Backbone for a long rubber lip that closes the gap under a guide block, beside its rail.
- Datum: rail's centreline, block's underside.
- The rubber is bonded to this part's lower face, at z 1, and pushes it sideways with about 0.02 N/mm.
- It spans 65.2 mm freely under the body and runs through a slot in a 9.5 mm thick cap at each end. End seals 84.2 mm apart stop it lengthwise.
- Above it lies the foot of a ball retainer, at z 1.65, which it must keep from dropping.
- Sideways there is room from y 11 to y 16 under the body. The caps' slots reach only from y 11.6 to y 14.8, and from z 0.9 to z 1.7.
- It is pushed through the caps' slots in assembly.
- Grease, coolant, 80 °C. Yearly need: 200,000.

Only 0.65 mm of height is free between the rubber and the retainer's foot, so the strip is 0.6 mm thick and has to be steel. Hard spring steel returns to flat if it is bent in handling.

A width of 3 mm makes it stiff against the lip's sideways push. Over the 65.2 mm span, 0.02 N/mm bends it by 5 x 0.02 x 65.2⁴ / (384 x 206,000 x 1.35) = 0.02 mm. Upward, it comes to rest on the retainer's foot after 0.05 mm.

At 83.6 mm long it reaches through both caps and leaves 0.3 mm to each end seal. Corners of 1 mm radius help it into the slots. It is blanked from strip with the burr toward the rubber, then phosphated so that the rubber bonds.

The model, in FreeCAD:

```python
"""Seal strip. Its inner edge is at y 0 here; in the block it lies 11.7 from the rail's centreline."""

import FreeCAD as App
import Part
from FreeCAD import Vector

STRIP_L, STRIP_W, STRIP_T, STRIP_R = 83.6, 3, 0.6, 1
STRIP_Z = 1

strip = Part.makeBox(STRIP_L, STRIP_W, STRIP_T, Vector(-STRIP_L / 2, 0, STRIP_Z))
corners = [e for e in strip.Edges
           if abs(e.Vertexes[0].Z - e.Vertexes[1].Z) > STRIP_T / 2]
strip = strip.makeFillet(STRIP_R, corners)

result = strip
Part.show(result)
```
